An elbow pivot turns on an 8 mm metal sleeve bonded into a clear acrylic link, 12 mm thick, that works inside a fork. The sleeve needs a longer seat than the link gives, so a piece goes round it on each face of the link. From the link's faces, the fork is 2.75 mm away on one side and 5.25 mm on the other, and must not be touched. The first of these faces is 23 mm wide and the second only 14 mm, and both end in a half round about the sleeve. On the closer side a collar on the sleeve, 11 mm across, rests on this piece. The joint carries a tilting moment of 3.25 N m when somebody leans on the device. Use is dry and indoors, the joint should remain visible, and twenty pieces are needed each year.

A plain ring does the job: 18 mm outside, 8 mm bore, 2 mm thick. It is laser-cut from clear acrylic sheet, because it is cemented to an acrylic link and should not hide the joint.

The closer fork side sets the thickness. Two millimetres leaves 0.75 mm free there, and one size then serves both faces. Two rings lengthen the seat from 12 to 16 mm. The peak pressure of a tilting sleeve falls with the square of that length: 6 × 3250 / (8 × 12²) = 17 MPa becomes 6 × 3250 / (8 × 16²) = 9.5 MPa.

The outside diameter gives 5 mm of wall and, on the link's 23 mm face, a broad cemented joint, and it carries the 11 mm collar with room to spare. On the 14 mm face the ring stands out by 2 mm, and is cemented over only about 3 mm round the bore. That is enough: the tilting sleeve pushes the ring sideways with about 130 N, or 1.4 MPa on at least 96 mm² of cement. The bore is reamed to fit the sleeve, and a 0.3 mm lead-in on one edge guides the sleeve in.

CAD program (build123d, mm):

```python
"""Elbow ring."""

from build123d import *

LEAD_IN = 0.3
RING_D, ELBOW_RING_T = 18, 2  # two rings are cemented on, and lengthen the sleeve's seat from 12 to 16
SLEEVE_D = 8
ABOVE = (Align.CENTER, Align.CENTER, Align.MIN)
outside = RING_D
bore = SLEEVE_D
thickness = ELBOW_RING_T
lead_in = LEAD_IN

with BuildPart() as ring:
    Cylinder(outside / 2, thickness, align=ABOVE)
    Hole(bore / 2)
    if lead_in:
        chamfer(ring.edges().group_by(Axis.Z)[-1].sort_by(SortBy.RADIUS)[0], lead_in)

result = ring.part
```
